Each end of a moving air cylinder needs a gland that closes the bore round a fixed rod, guides the cylinder on it and keeps air in at up to 7 bar.

Datum: the cylinder's end face, measuring inward. A retaining cap fills the first 2.5 mm and has a 16.2 mm hole in the middle. Behind it a seat of 22.2 mm runs to a shoulder at 6.2 mm, where the 20 mm bore starts. Nothing may stand out of the end face.

The stainless rod is ground to 9.48 mm and greased. The piston has only 0.125 mm of clearance all round and must not touch its bore. Stock seals: a 3/8 x 9/16 x 3/32 in rod seal with a wiper lip, and a 19.5 x 1.5 mm O-ring. The piece travels at 360 mm/s in some dust. 1000 a year.

Bearing, two seals and a retaining step must share 6.2 mm, so they overlap along the axis. The O-ring groove is cut in the outside, and the rod seal's groove inside starts within the same length; 2.8 mm of metal lies between their floors.

Phosphor bronze runs well on a greased stainless rod, so the gland is its own bearing and needs no liner. The 9.525 mm bore guides over about 2.2 mm at the piston end. Its play, with that of the 22.12 mm outside in its seat, is about 0.06 mm to a side, less than the piston's 0.125 mm.

A 16 mm nose, 2.45 mm long, passes through the cap and ends 0.1 mm under the end face while the gland rests against the 20 mm bore's shoulder. The cap holds the shoulder behind it, with 0.05 mm of play. Air pressure takes up that play, so a nose that was flush at rest would then stand 0.05 mm out of the end face, where nothing may; this one stays 0.05 mm under it. In the nose a lip 0.9 mm thick keeps the rod seal in, and its 11.5 mm mouth lets the wiper reach the rod.

The outside, bore and both grooves are turned in one chucking, which keeps the seals true to the rod.

The model, in CadQuery:

```python
"""Gland. Closes the bore and guides the rod; origin in the face toward the piston."""

import cadquery as cq

INCH = 25.4
EDGE = 0.3  # edge break and lead-in
CAP_T = 2.5
SEAL_GROOVE_D = 9 / 16 * INCH
SEAL_GROOVE_W = 2.7
GLAND_SEAT_D = 22.2
GLAND_L, GLAND_D, GLAND_BORE = 6.1, GLAND_SEAT_D - 0.08, 3 / 8 * INCH
NOSE_D, NOSE_L = 16, CAP_T - 0.05  # stays under the end face when air pushes the gland against the cap
GLAND_LAND, GLAND_GROOVE_D, GLAND_GROOVE_W = 0.8, 19.8, 2
GLAND_MOUTH_D, GLAND_LIP = 11.5, 0.9


shoulder = GLAND_L - NOSE_L
gland_groove = (
    cq.Workplane("XY", origin=(0, 0, GLAND_LAND))
    .circle(GLAND_D / 2 + 1)
    .circle(GLAND_GROOVE_D / 2)
    .extrude(GLAND_GROOVE_W)
)
seal_groove = (
    cq.Workplane("XY", origin=(0, 0, GLAND_L - GLAND_LIP - SEAL_GROOVE_W))
    .circle(SEAL_GROOVE_D / 2)
    .extrude(SEAL_GROOVE_W)
)
gland = (
    cq.Workplane("XY")
    .circle(GLAND_D / 2)
    .extrude(shoulder)
    .faces(">Z")
    .workplane()
    .circle(NOSE_D / 2)
    .extrude(NOSE_L)
    .faces(">Z")
    .workplane()
    .cboreHole(GLAND_BORE, GLAND_MOUTH_D, GLAND_LIP)
    .cut(gland_groove)
    .cut(seal_groove)
    .faces("<Z or >Z")
    .edges()
    .chamfer(EDGE)
)

result = gland
```
